- Covers the middle of a gripper's front face, keeps most chips off the inner ends of the jaw slides, and shuts in the drive parts behind it.
- Datum: the plate's underside, z = 0, on the axis.
- Seat: round recess 34.4 across and 1.9 deep; the front must be flush.
- Screws: three M2.5 raised countersunk, heads 4.7 across, on a 24 circle at 90°, 210°, 330°.
- Jaws: necks 7.97 wide at 30°, 150°, 270°, inner faces at radius 11.5 when closed, moving 4 outwards from there. Their feet lie below the plate, from radius 9 when closed.
- Centre: a 7.4 tube nose comes through. Its shoulder, a cone from 7.4 at z = −0.3 to 7.97 at z = −0.8, must not.
- The drive rises to z = −0.4.
- Coolant and chips in front; no working load. 1,000 a year.

This is a flat cover with a profile, so it is laser-cut from 1.9 mm stainless 304 sheet, which fills the recess flush and needs no coating against coolant. Only the centre hole and the screw holes get a second operation in a jig.

The outside is 34, 0.2 clear all round. Three notches 8.6 wide give the jaw necks about 0.3 a side. They end at radius 10.3, 1.2 inside the closed jaws, so the jaws never touch the plate. With the jaws open that gap grows to 5.2 mm, and some chips can get in.

The centre hole is reamed to 7.5. It passes the 7.4 nose and stops the 7.97 shoulder, which traps the tube without a fastener.

The screw holes are 2.9 with 5 mm countersinks. That leaves 2.5 mm to the plate's edge.

The part in FreeCAD (millimetres):

```python
"""End plate."""

import FreeCAD as App
import Part
from FreeCAD import Vector

JAWS, JAW_ANGLE = 3, 270
MOUNT_ANGLE = 90
PLATE_D = 34
PLATE_T = 1.9
PLATE_HOLE, NOTCH_R, NOTCH_W, NOTCH_CORNER = 7.5, 10.3, 8.6, 0.5
PLATE_SCREW_R, PLATE_CLEAR, PLATE_SINK_D = 12, 2.9, 5
JAW_L = 20

ORIGIN, UP = Vector(0, 0, 0), Vector(0, 0, 1)

plate = Part.makeCylinder(PLATE_D / 2, PLATE_T)
plate.rotate(ORIGIN, UP, JAW_ANGLE)  # the seam falls in a notch
plate = plate.cut(Part.makeCylinder(PLATE_HOLE / 2, PLATE_T))

notch = Part.makeBox(JAW_L, NOTCH_W, PLATE_T, Vector(NOTCH_R, -NOTCH_W / 2, 0))
upright = [e for e in notch.Edges if e.BoundBox.ZLength > PLATE_T / 2]
notch = notch.makeFillet(NOTCH_CORNER, upright)
for i in range(JAWS):
    plate = plate.cut(notch.rotated(ORIGIN, UP, JAW_ANGLE + i * 360 / JAWS))

# 90 degree countersink: as deep to its tip as its radius
hole = Part.makeCylinder(PLATE_CLEAR / 2, PLATE_T, Vector(PLATE_SCREW_R, 0, 0))
sink = Part.makeCone(PLATE_SINK_D / 2, 0, PLATE_SINK_D / 2,
                     Vector(PLATE_SCREW_R, 0, PLATE_T), Vector(0, 0, -1))
screw = hole.fuse(sink)
for i in range(JAWS):
    plate = plate.cut(screw.rotated(ORIGIN, UP, MOUNT_ANGLE + i * 360 / JAWS))

result = plate
Part.show(result)
```
